Five places in a rover's sampling arm need the same small bearing: both ends of the lift screw, one end of the cross screw, and both ends of a geared crank shaft. Every shaft is 8 mm steel, and every seat is a 12 mm bore at least 12 mm deep in aluminium. At the screws, a 16 mm thrust washer lies still against the bearing's end face, and a steel washer that turns with the screw runs on it; the tightest place is a recess 17 mm in diameter. The crank shaft presses sideways with up to 400 N, the screws push endways with up to 225 N, and all turn slowly or now and then. Sand blows about, and nobody will oil them. Five cover the year's need.

Slow turning, sand and no oil point to a dry plastic sleeve rather than a ball bearing. Nylon PA6 rod is cheap, and five pieces are quickly turned and bored in one chucking, which keeps bore and outside true to each other.

The body is 12 mm long, as deep as the shallowest seat, and 0.09 mm over the bore for a press fit. The hole is made 8.25 mm; pressing in closes it by about 0.1 mm, so about 0.15 mm of play stays on the shaft while the nylon is dry. In ordinary damp air nylon grows by some 0.7%, and as the seat holds the outside, the hole closes by about 0.04 mm more; 0.11 mm is still enough. Weeks of soaking would take nearly all the play, so the arm mustn't be left standing wet.

A flange 16 mm across and 2 mm thick backs the whole thrust washer and still enters the 17 mm recess. With it the bearing is 14 mm long: 400 N / (8 × 14) = 3.6 MPa sideways. Endways, 225 N on about 137 mm² is 1.6 MPa. Both are light for nylon. A chamfer at the tail starts it in its seat.

The model, in build123d:

```python
"""Journal bushing."""

from math import radians, sin, tan
from build123d import *

PRESS = 0.09
RUNNING = 0.25
JOURNAL_D = 8
JOURNAL_SEAT = 12
DECK_T = 12


def outline(corners):
    """A sketch through corners (x, y) or (x, y, radius)."""
    points, arcs = [Vector(*c[:2]) for c in corners], []
    for k, corner in enumerate(corners):
        p = points[k]
        if len(corner) > 2 and corner[2]:
            a, b = (points[k - 1] - p).normalized(), (points[(k + 1) % len(points)] - p).normalized()
            half = radians(a.get_angle(b)) / 2
            run = corner[2] / tan(half)
            arcs.append((p + a * run, p + (a + b).normalized() * (corner[2] / sin(half) - corner[2]), p + b * run))
        else:
            arcs.append((p,))
    with BuildSketch() as sketch:
        with BuildLine():
            for arc, following in zip(arcs, arcs[1:] + arcs[:1]):
                if len(arc) == 3:
                    ThreePointArc(*arc)
                if (arc[-1] - following[0]).length > 1e-5:
                    Line(arc[-1], following[0])
        make_face()
    return sketch.sketch


def turn(profile, mode=Mode.ADD):
    """Revolves corners (r, z) about z."""
    revolve(Plane.XZ * outline(profile), Axis.Z, mode=mode)


shaft = JOURNAL_D
seat = JOURNAL_SEAT
length = DECK_T
collar_d = 16
collar = 2
barb = 0

a, b, c = (shaft + RUNNING) / 2, (seat + PRESS) / 2, collar_d / 2
nose = [(b - 0.3, -length - 1.8), (b + barb, -length - 0.7), (b + barb, -length - 0.3), (b, -length - 0.1)] if barb else [(b - 0.3, -length), (b, -length + 0.8)]
with BuildPart() as bushing:
    turn([(a, nose[0][1]), *nose, (b, 0), (c, 0), (c, collar), (a + 0.4, collar), (a, collar - 0.4)])

result = bushing.part
```
